Design the pinion on the motor that turns a robot's base. All heights are measured from the motor's mounting face, along the shaft.

- Shaft: 24 mm, 32 mm long, with an M8 thread in its end. Key 8 × 7 × 20 mm, starting at 8 mm, standing 3 mm out of the shaft. The motor's pilot and shaft collar end at 5 mm.
- Mating wheel: module 2, 86 teeth, 20° pressure angle, face from 30 to 47 mm, its axis 114 mm from the shaft's.
- Room: a round pocket of 66 mm, 64 mm deep.
- Torque 12 N m rated and 36 N m peak, both ways, up to 4,000 rpm, in grease.
- It must not creep along the shaft, and has to come off for service.
- 3,000 a year.

The wheel and the 114 mm centre distance fix the teeth: 114 − 86 = 28 mm pitch radius, so 28 teeth of module 2, 60 mm over the tips. I make the face 20 mm, from 29 to 49 mm below the motor, so it overlaps the wheel at both ends.

At 36 N m the tooth force is 36 / 0.028 = 1,290 N, about 110 MPa at the root over the wheel's 17 mm. Bending is easy; constant reversing wears flanks, so it is 16MnCr5, turned, hobbed and case-hardened, with the bore ground afterwards.

The hub is 38 mm across, below the tooth roots, so the hob runs out freely. The bore is blind, 24 mm deep, and seats on the shaft's end. An M8 screw through the 17 mm floor pulls it tight. A blind keyway needs somewhere for its tool to end, so it runs into a groove 2 mm wide and 33 mm across. The keyway is 8 mm wide and its floor lies 15.3 mm from the axis, so its corners lie 15.8 mm out; in a groove of 31 mm, which clears only the floor, the tool would strike 0.3 mm of solid steel at each. At 33 mm the groove clears the corners by 0.7 mm, and the 2.5 mm of hub left round it carries 36 N m at about 8 MPa in shear.

The part in CadQuery (millimetres):

```python
"""J1 pinion."""

import math
import cadquery as cq

LEAD = 0.5  # lead-in chamfer of seats and spigots
PLAY = 0.02
BACKLASH = 0.04  # off each gear's teeth
CLEARANCE = {3: 3.4, 4: 4.5, 5: 5.5, 6: 6.6, 8: 9, 10: 11, 12: 13.5}

# the motor
shaft, shaft_l = 24, 32
key = (8, 7, 20, 4, 3.3)  # width, height, length, depth in the shaft, depth in the hub
end_screw = 8
KEY_START = 8  # from the mounting face

# the pinion: z = 0 is the mouth of its blind bore, which seats on the shaft's end
gap = 8  # from the motor's face
hub, hub_l = 38, 21
module, teeth = 2, 28
start, end = 21, 41  # the faces, along the piece's axis
RELIEF_W = 2

r = module * teeth / 2
tip = r + module
depth = shaft_l - gap
keyway_l = KEY_START - gap + key[2] + 0.3
# The groove into which the keyway's tool runs out, 0.7 clear of the keyway's corners
relief = math.hypot(shaft / 2 + key[4], key[0] / 2) + 0.7


def flank_angle(r, teeth, radius):
    """Half the angle that an involute tooth of pitch radius r takes at this radius."""
    pressure, base = math.radians(20), r * math.cos(math.radians(20))
    roll = math.acos(min(base / radius, 1))
    return math.pi / 2 / teeth - BACKLASH / 2 / r + math.tan(pressure) - pressure - math.tan(roll) + roll


def spot(radius, way, tooth):
    """A point on a tooth's flank (way -1 or 1) or on its middle (0)."""
    angle = tooth * math.tau / teeth + way * flank_angle(r, teeth, radius)
    return radius * math.cos(angle), radius * math.sin(angle)


def toothed():
    """The gear's teeth and body; a tooth stands on +x."""
    root, base = r - 1.25 * module, r * math.cos(math.radians(20))
    radii = [base + (tip - base) * f for f in (0, 0.15, 0.45, 1)]
    profile = cq.Workplane("XY", origin=(0, 0, start)).moveTo(*spot(base, -1, 0))
    for k in range(teeth):
        profile = (
            profile
            .spline([spot(q, -1, k) for q in radii[1:]], includeCurrent=True)
            .threePointArc(spot(tip, 0, k), spot(tip, 1, k))
            .spline([spot(q, 1, k) for q in radii[-2::-1]], includeCurrent=True)
            .lineTo(*spot(root, 1, k))
            .lineTo(*spot(root, -1, k + 1))
        )
        if k < teeth - 1:
            profile = profile.lineTo(*spot(base, -1, k + 1))
    return profile.close().extrude(end - start)


body = cq.Workplane("XY").circle(hub / 2).extrude(hub_l).faces("<Z").chamfer(LEAD)
body = body.union(toothed())

# A bored seat with its lead-in
bore = (shaft + PLAY) / 2
seat = (
    cq.Workplane("XZ")
    .polyline([(0, 0), (bore + LEAD, 0), (bore, LEAD), (bore, depth), (0, depth)])
    .close()
    .revolve(360, (0, 0, 0), (0, 1, 0))
)
screw_hole = cq.Workplane("XY").circle(CLEARANCE[end_screw] / 2).extrude(end)

# The hub's keyway, on +x
keyway = cq.Workplane("XY").box(shaft / 2 + key[4], key[0], keyway_l, centered=(False, True, False))
groove = cq.Workplane("XY", origin=(0, 0, keyway_l)).circle(relief).extrude(RELIEF_W)

result = body.cut(seat).cut(screw_hole).cut(keyway).cut(groove)
```
